Between a robot arm's base reducer and the shoulder housing above it sits one rotating part. Heights are from the reducer's output face, upward.

- Reducer output: Ø175, twelve M8 threads on a 154 mm circle, and a slip-fit hole for one Ø8 pin on that circle.
- Shoulder housing: foot at +6 mm with a Ø124 bore. It shares the reducer's screws and pin.
- Shaft bearing: outer ring Ø72, from +24 to +33 mm, on a 0.5 mm shim below it. A Ø52 shaft passes through.
- The fixed ring below is Ø270, ends at −3 mm, and carries a 3 mm O-ring centred at −6.15 mm, in a groove with a Ø265.42 floor. The joint must be sealed against spray.
- A cable bracket needs two M5 threads, 16 mm apart, 122 mm from the axis and centred 122° clockwise from the pin, seen from above.
- Loads: 1,250 N m of torque and 1,534 N m of tilt.
- The joint's zero must be visible from outside, 90° clockwise from the pin, seen from above.

Ten a year.

Everything here is round and shares one axis, so I turn it from 304, which needs no coating under the spray.

A disc 8 mm thick is recessed 2 mm over the reducer's output, which centres it and leaves 6 mm under the housing's foot. A 3 mm pilot enters the foot's bore. The twelve long screws pass through foot and disc together. At 15.4 kN each they hold 12 × 15.4 × 0.15 × 77 mm = 2,130 N m by friction, against 1,250. The tilt adds 4 × 1,534 / (12 × 0.154) = 3.3 kN to the worst screw, far below its preload.

A Ø80 boss rises to +33 mm and holds the bearing in a Ø72 seat, with a shoulder under the shim. At the rim a skirt reaches down to −9 mm, and its Ø270.6 bore squeezes the O-ring by 14%. The bracket's two M5 threads go right through the disc inside that seal, so their screws go in with thread locker, which keeps the spray out. The seam under the housing's foot leads inside too, so that face gets anaerobic sealant. The zero mark is a fine V on the Ø278 rim.

CAD program (build123d, mm):

```python
"""Base flange. Z points up from where the input shafts meet the column's axis; the reducer's output face is at Z = 210."""

import math
from collections import namedtuple
from build123d import *

SHOULDER_HEIGHT = 458
FOREARM = 600
SHOULDER_OFFSET, ELBOW_OFFSET, WRIST_OFFSET = 335, 265, 138
INPUT_HEIGHT = 106  # the six input shafts meet the column's axis here
SLIDE = 0.06
SEAT_FIT = 0.01
DOWEL_FIT = 0.02
SLIP, REAM_RUN = 0.03, 0.6  # a keyed gear on its journal, and a dowel in the piece that comes off; how far the drill goes past a reamer
DOWELS = {4: 10, 5: 12, 6: 14, 8: 16}  # their lengths; half is in each piece
LEAD, EDGE = 0.5, 1  # chamfers: lead-in, and the seams that show
PITCH = {3: 0.5, 4: 0.7, 5: 0.8, 6: 1, 8: 1.25, 12: 1.75, 16: 1.5, 18: 1, 20: 1, 28: 1, 38: 1, 48: 1}
CLEAR = {3: 3.4, 4: 4.5, 5: 5.5, 6: 6.6, 8: 9}
SUNK = 2.24  # ISO 10642: head over shank
Level = namedtuple("Level", "teeth journal key nut hub bearing bore outside width")  # key: its length; nut: its thickness; hub: from the apex to the bearing, or to the crown's flange
LEVELS = {
    1: Level(54, 60, 14, None, 77, None, None, None, None),
    2: Level(46, 50, 14, 5, 109, 6811, 55, 72, 9),
    3: Level(38, 40, 14, 5, 82, 6809, 45, 58, 7),
    4: Level(30, 30, 8, 5, 58, 6807, 35, 47, 7),
    5: Level(22, 20, 8, 4, 40, 6805, 25, 37, 7),
    6: Level(14, 12, 8, None, 26, 6901, 12, 24, 6),
}
SHIM = 0.5
Reducer = namedtuple("Reducer", "size ratio flange pilot fixed circle screw count long dowel output moving out_circle out_screw out_count out_long grams")
REDUCERS = {
    1: Reducer(50, 160, 220, 184, 46, 200, 8, 12, 65, 60, 175, 32, 154, 8, 12, 30, 11800),
    2: Reducer(50, 160, 220, 184, 46, 200, 8, 12, 65, 60, 175, 32, 154, 8, 12, 20, 11800),
    3: Reducer(40, 160, 175, 144, 40, 158, 6, 12, 55, 50, 140, 28, 122, 6, 16, 20, 6200),
    4: Reducer(25, 100, 115, 90, 28, 102, 4, 12, 40, 35, 92, 18, 84, 4, 12, 16, 1600),
    5: Reducer(25, 100, 115, 90, 28, 102, 4, 12, 40, 35, 92, 18, 84, 4, 12, 12, 1600),
    6: Reducer(17, 100, 84, 62, 19, 74, 3, 8, 30, 26, 64, 13, 54, 4, 8, 12, 790),
}
PILOT = 3
Stack = namedtuple("Stack", "name start r1 seam r2 gap r3 face disc seat web")
STACKS = {
    1: Stack("Base", 102, 131, 164, 135, 200, 139, 216, 8, 132, 5),
    2: Stack("Shoulder", 128, 124, 182, 129, 218, 136, 236, 10, 150, 5),
    3: Stack("Elbow", 77, 95, 130, 103, 167, 103, 186, 11, 109, 5),
    4: Stack("Forearm", 94, 69, 136, 75, 146, 52, 157, 0, 110, 4),
    5: Stack("Wrist", 44, 70, 68, 74, 81, 80, 104, 8, 52, 4),
    6: Stack("Tool", 131, 53, 143, 53, 159, 55, 173, 8, 135, 4),
}
RING_WALL = 4
SKIRT = 4
JOINT_GAP = 1
SEAL_CORDS = {1: 3, 2: 3, 3: 3, 4: 3, 5: 3, 6: 2}
SEAL_SQUEEZE = 0.14
MARK_LONG = 6
MARK_DEEP = 0.3
MARK_VEE = 60
MARK_ANGLES = {1: (90, 270), 2: (270, 90), 3: (90, 180), 4: (0, 0), 5: (90, 270), 6: (270, 270)}  # on the link before the joint and the one after it
ROLL_SPIGOT = 62  # radius under the roll housing's cable clamp
Corner = namedtuple("Corner", "name radius reach flat angle lid neck stem throat screw long lip inset arc chord")
CORNERS = {
    1: Corner("Shoulder housing", STACKS[2].r1, STACKS[2].start, 116, 44, 17, 110, SHOULDER_HEIGHT - INPUT_HEIGHT - STACKS[1].face, 104, 5, 10, 11.5, 9.5, 19, 3),
    2: Corner("Upper arm corner", 60, 70, 61, 45, 13, 56, SHOULDER_OFFSET - STACKS[2].face, 50.5, 4, 8, 9, 7.5, 11, 1),
    3: Corner("Elbow housing", STACKS[3].r1, STACKS[3].start, 66, 40, 10, 60, 106, 50.5, 4, 8, 9, 7.5, 13, 2),
    4: Corner("Forearm corner", STACKS[4].r1, STACKS[4].start, 68, 45, 10, 65, ELBOW_OFFSET - STACKS[3].face, 59, 4, 8, 9, 7.5, 11, 1),
    5: Corner("Wrist housing", STACKS[5].r1, STACKS[5].start, 55, 33, 16, 37, 78, 29.4, 4, 8, 9, 7.5, 10, 1),
    6: Corner("Tool corner", 30, 30, 30, 45, 10, 26, WRIST_OFFSET - STACKS[5].face, 20.3, 3, 8, 0, 4.5, 6, 0),
}
Foot = namedtuple("Foot", "radius thick bore circle screw count long")  # how each neck is screwed on; it is dowelled on the same circle
FEET = {
    1: Foot(CORNERS[1].neck, 10, 124, REDUCERS[1].out_circle, 8, 12, 30),
    2: Foot(104, 11, 102, 190, 8, 8, 20),
    3: Foot(CORNERS[3].neck, 10, 102, 111, 5, 12, 20),
    4: Foot(CORNERS[4].neck, 8, 80, 94, 8, 8, 16),
    5: Foot(CORNERS[5].neck, 14, 60, 67, 4, 12, 20),
    6: Foot(58, 9, 42, 104, 5, 6, 16),
}
ROOT_BASE = 160
ISO_CIRCLE, ISO_RECESS = 50, 31.5  # ISO 9409-1-50-4-M6
GRIP_SCREWS = (32, 31)
GRIP_DOWEL, GRIP_DOWELS = (4, 35), (22.5, -33)
BASE_EYE_ANGLE = -122
BASE_EYE_SCREWS = (122, 8)
SPANS = {1: SHOULDER_HEIGHT - INPUT_HEIGHT, 2: SHOULDER_OFFSET, 3: ELBOW_OFFSET, 4: FOREARM, 5: WRIST_OFFSET}


def broken(corners):
    """An outline whose corners (a, b, size) are chamfered by that size."""
    points = []
    for before, corner, after in zip([corners[-1], *corners], corners, [*corners[1:], corners[0]]):
        if len(corner) == 2:
            points.append(corner)
            continue
        for other in (before, after):
            share = corner[2] / math.dist(corner[:2], other[:2])
            points.append(tuple(c + (o - c) * share for c, o in zip(corner[:2], other)))
    return points


def sketch_of(corners, plane=Plane.XZ):
    with BuildSketch(plane) as outline:
        Polygon(*broken(corners), align=None)
    return outline.sketch


def ring(inner, outer, low, high, edge=0):
    """The half section of a plain ring."""
    corners = [(inner, low), (outer, low), (outer, high), (inner, high)]
    return [(*c, edge) if edge and c[0] else c for c in corners]


def circle_of(diameter, count, start=0, step=None):
    angles = [math.radians(start + k * (step or 360 / count)) for k in range(count)]
    return [(diameter / 2 * math.cos(a), diameter / 2 * math.sin(a)) for a in angles]


def four(x, y):
    return [(x, y), (-x, y), (-x, -y), (x, -y)]


def top(z):
    return Plane.XY.offset(z)


Holes = namedtuple("Holes", "face at kind d depth head sunk", defaults=(0, 0))


def dowel_holes(face, at, d, pressed, through=0):
    """A dowel is pressed into one piece and slips into the other."""
    size = d - DOWEL_FIT if pressed else d + SLIP
    return Holes(face, at, "ream", size, through) if through else Holes(face, at, "ream blind", size, DOWELS[d] / 2 + (0 if pressed else LEAD))


def reamer_drill(d):
    return round(d - 0.22, 1)


def drilled_depth(holes):
    return holes.depth + 2.5 * PITCH[holes.d] if holes.kind == "tap" else holes.depth


def hole_section(holes):
    r, deep = holes.d / 2, -holes.depth
    if holes.kind == "tap":
        core, bottom = r - PITCH[holes.d] / 2, -drilled_depth(holes)
        return [(0, 0), (r, 0), (r, deep), (core, deep), (core, bottom), (0, bottom - core * math.tan(math.radians(20)))]
    if holes.kind == "ream blind":
        core = reamer_drill(holes.d) / 2
        return [(0, 0), (r, 0), (r, deep), (core, deep), (core, deep - REAM_RUN), (0, deep - REAM_RUN)]
    if holes.sunk:
        return [(0, 0), (holes.head / 2, 0), (holes.head / 2, -holes.sunk), (r, -holes.sunk), (r, deep), (0, deep)]
    if holes.head:
        return [(0, 0), (holes.head / 2, 0), (r, r - holes.head / 2), (r, deep), (0, deep)]
    return ring(0, r, deep, 0)


def drill(patterns):
    """Cuts the patterns into the part that is being built."""
    for holes in patterns:
        tool = revolve(sketch_of(hole_section(holes)), Axis.Z, mode=Mode.PRIVATE)
        add([holes.face.location * Pos(x, y) * tool for x, y in holes.at], mode=Mode.SUBTRACT)


def cut_grooves(grooves, spots=((0, 0),)):
    for groove in grooves:
        inner, outer = (groove.bottom, groove.radius + 1) if groove.bottom < groove.radius else (0, groove.bottom)
        tool = revolve(sketch_of(ring(inner, outer, groove.middle - groove.wide / 2, groove.middle + groove.wide / 2)), Axis.Z, mode=Mode.PRIVATE)
        add([Pos(x, y) * tool for x, y in spots], mode=Mode.SUBTRACT)


def engrave(mark):
    """A fine V, with the cutter's cone at both ends."""
    half = [(0, -MARK_DEEP), (2 * MARK_DEEP * math.tan(math.radians(MARK_VEE / 2)), MARK_DEEP), (0, MARK_DEEP)]
    vee = extrude(sketch_of([(-half[1][0], MARK_DEEP), *half[:2]], Plane.YZ), MARK_LONG / 2, both=True, mode=Mode.PRIVATE)
    end = revolve(sketch_of(half, Plane.YZ.offset(MARK_LONG / 2)), Axis((MARK_LONG / 2, 0, 0), (0, 0, -1)), 180, mode=Mode.PRIVATE)
    add(mark.location * (vee + end + Rot(0, 0, 180) * end), mode=Mode.SUBTRACT)


def turned(outline, patterns=(), grooves=(), mark=None):
    with BuildPart() as part:
        revolve(sketch_of(outline), Axis.Z)
        cut_grooves(grooves)
        drill(patterns)
        if mark:
            engrave(mark)
    return part.part


def bearing_seat(outside):
    return (outside + SEAT_FIT) / 2


def tail_end(axis):
    return LEVELS[axis].hub + LEVELS[axis].width


def bearing_stop(axis):
    """Where a bearing's outer ring is backed, through its shim; A6's shim lies on the gear's side."""
    return tail_end(axis) + (SHIM if axis < 6 else 0)


def output_face(axis):
    return STACKS[axis].seat + REDUCERS[axis].fixed + REDUCERS[axis].moving


def seal_land(axis):
    """The radius that carries the joint's O-ring: on the reducer ring, or at A4 on the forearm's root."""
    stack = STACKS[axis]
    return stack.r3 + 3 if axis == 4 else min(stack.r2, stack.r3 - SKIRT)


def seal_size(axis):
    """The O-ring's bore and cord."""
    return round(2 * (seal_land(axis) + LEAD - SEAL_CORDS[axis])), SEAL_CORDS[axis]


def seal_track(axis):
    """The polished bore that turns on the O-ring."""
    bore, cord = seal_size(axis)
    return bore / 2 + cord * (1 - SEAL_SQUEEZE / 2)


def zero_mark(axis, moving):
    """Where a joint's zero mark is engraved, along X. The two marks line up with A1 square to the first drive unit, the upper arm upright,
    the forearm level, and wrist and jaws straight. A6's fixed one shows in the cable clamp's notch."""
    stack, angle = STACKS[axis], MARK_ANGLES[axis][moving]
    if axis == 4 and not moving:
        return Plane(((seal_land(4) + ROLL_SPIGOT) / 2, 0, stack.face), (1, 0, 0), (0, 0, 1))
    if moving:
        radius, z = (seal_land(4), ROOT_BASE) if axis == 4 else (stack.r3, stack.gap + JOINT_GAP + MARK_LONG / 3)
    else:
        radius, z = stack.r2, stack.gap - MARK_LONG / 3
    out = radial(angle).z_dir
    return Plane(out * radius + Vector(0, 0, z), (0, 0, 1), out)


def output_screws(axis):
    unit = REDUCERS[axis]
    return circle_of(unit.out_circle, unit.out_count, 180 / unit.out_count)


def output_dowels(axis):
    return circle_of(REDUCERS[axis].out_circle, 1, 90 if axis == 6 else 0)


def foot_dowels(number):
    return output_dowels(1) if number == 1 else circle_of(FEET[number].circle, 2)


def foot_screws(axis):
    """Seen from the neck's end. The forearm corner has none where its drum or its closed end would be in the driver's way."""
    foot = FEET[axis]
    if axis == 4:
        return [(x, side * y) for side in (1, -1) for x, y in circle_of(foot.circle, foot.count // 2, 72, 30)]
    return circle_of(foot.circle, foot.count, 180 / foot.count)


def flange_outline(axis):
    """A disc with a skirt that turns on the seal; its boss holds the bearing of the outermost shaft that passes on."""
    stack, unit, out = STACKS[axis], REDUCERS[axis], output_face(axis)
    skirt, disc = stack.gap + JOINT_GAP, stack.face - stack.disc
    if axis == 6:
        middle = [(ISO_RECESS / 2, stack.face, LEAD), (ISO_RECESS / 2, out)]
    else:
        level, pilot = LEVELS[axis + 1], (FEET[FLANGE_FEET[axis]].bore - SLIDE) / 2
        end, stop, seat = SPANS[axis] - level.hub, SPANS[axis] - bearing_stop(axis + 1), bearing_seat(level.outside)
        boss, shoulder = seat + RING_WALL, seat - 1.5
        middle = [(pilot, stack.face), (pilot, stack.face + PILOT, LEAD), (boss, stack.face + PILOT), (boss, end, LEAD), (seat, end, LEAD), (seat, stop), (shoulder, stop), (shoulder, out)]
    return [(seal_track(axis), skirt, LEAD), (stack.r3, skirt, EDGE), (stack.r3, stack.face, EDGE), *middle, ((unit.output + SLIDE) / 2, out), ((unit.output + SLIDE) / 2, disc, LEAD),
            (seal_track(axis), disc)]


FLANGE_FEET = {1: 1, 2: 2, 3: 4, 5: 6}  # the corner that stands on each output flange


def grip_dowels():
    return [(side * GRIP_DOWELS[0], side * GRIP_DOWELS[1]) for side in (1, -1)]


def flange_holes(axis):
    """The base flange shares its screws and its pin with the corner on it."""
    stack, unit = STACKS[axis], REDUCERS[axis]
    face, screw = top(stack.face), unit.out_screw
    dowels = dowel_holes(face, output_dowels(axis), screw, True, stack.disc)
    if axis == 1:
        return [Holes(face, output_screws(axis), "drill", CLEAR[screw], stack.disc), dowels, Holes(face.rotated((0, 0, BASE_EYE_ANGLE)), base_eye_screws(), "tap through", 5, stack.disc)]
    holes = [Holes(face, output_screws(axis), "countersink", CLEAR[screw], stack.disc, SUNK * screw), dowels]
    if axis == 6:
        return holes + [Holes(face, four(*GRIP_SCREWS), "tap through", 5, stack.disc), Holes(face, circle_of(ISO_CIRCLE, 4, 45), "tap through", 6, stack.disc),
                        Holes(face, [(ISO_CIRCLE / 2, 0)], "ream", 6, stack.disc), dowel_holes(face, grip_dowels(), GRIP_DOWEL[0], False)]
    corner = FLANGE_FEET[axis]
    return holes + [Holes(face, foot_screws(corner), "tap through", FEET[corner].screw, stack.disc), dowel_holes(face, foot_dowels(corner), FEET[corner].screw, True, stack.disc)]


def radial(angle):
    """Z points outward along an input shaft, X points up."""
    return Plane((0, 0, 0), (0, 0, 1), (math.cos(math.radians(angle)), math.sin(math.radians(angle)), 0))


def base_eye_screws():
    return [(BASE_EYE_SCREWS[0], side * BASE_EYE_SCREWS[1]) for side in (1, -1)]


axis = 1

result = turned(flange_outline(axis), flange_holes(axis), mark=zero_mark(axis, True))
```
